- Bends a pool robot's rubber-like drive track round its drive wheel, and keeps it stretched.
- It turns on a fixed, hollow ASA stub, 26 mm across at its shoulder and 25.3 mm near its tip.
- Datum: that shoulder. A fixed ring faces it 30.7 mm away.
- The track is 24 mm wide and starts 4.3 mm from the shoulder. Its outer lugs face the roller, and their tips must run 22 mm from the stub's axis.
- The track wraps about 80 degrees. Its tension is 45 N at rest, 80 N at rated torque and 143 N at peak.
- About 70 rpm, in both directions.
- Runs in pool water with fine sand, without grease.
- The yearly need is 32,000.

The load is 2 T sin 40°: 58 N at rest, 103 N at rated torque and 184 N at peak. Stub and bore both taper, so at most one half of the bore bears, 26 mm across and 15 mm long: 0.47 MPa at peak. The track runs almost centrally over the roller, which crowds the load toward the middle of the bore, but even on a strip 3 mm long the peak would be only 2.4 MPa. A plain acetal roller on the stub is enough, and a ball bearing would only collect sand.

A solid ring from bore to rim would be almost 9 mm thick and would sink as it cooled. I mould two tubes joined by a web 2.4 mm thick, each about 2.5 mm in wall. The mould parts through the web, so both bores open outward from 26.4 to 26.7 mm, which also leaves grit a way out.

The rim is smooth and 44 mm across, because the lugs need only a surface to roll on. It is 30 mm wide, which leaves 0.7 mm of end play and covers the whole track. The rim's corners are bevelled so that the track can be eased over them.

The model, in CadQuery:

```python
"""Guide roller. Two tubes on a web."""

import cadquery as cq

GUIDE_R = 22
STUB_D = 26
GUIDE_W = 30

middle, bore = GUIDE_W / 2, STUB_D / 2 + 0.2
half = [(bore, 0), (bore + 0.15, middle), (bore + 2.3, middle), (bore + 2.5, 1.2), (GUIDE_R - 2.5, 1.2), (GUIDE_R - 2.3, middle), (GUIDE_R - 1.3, middle),
        (GUIDE_R - 0.15, middle - 2), (GUIDE_R, 0)]
roller = (
    cq.Workplane("XZ")
    .polyline([(r, middle - z) for r, z in half] + [(r, middle + z) for r, z in half[-2:0:-1]])
    .close()
    .revolve(360, (0, 0, 0), (0, 1, 0))
)

result = roller
```
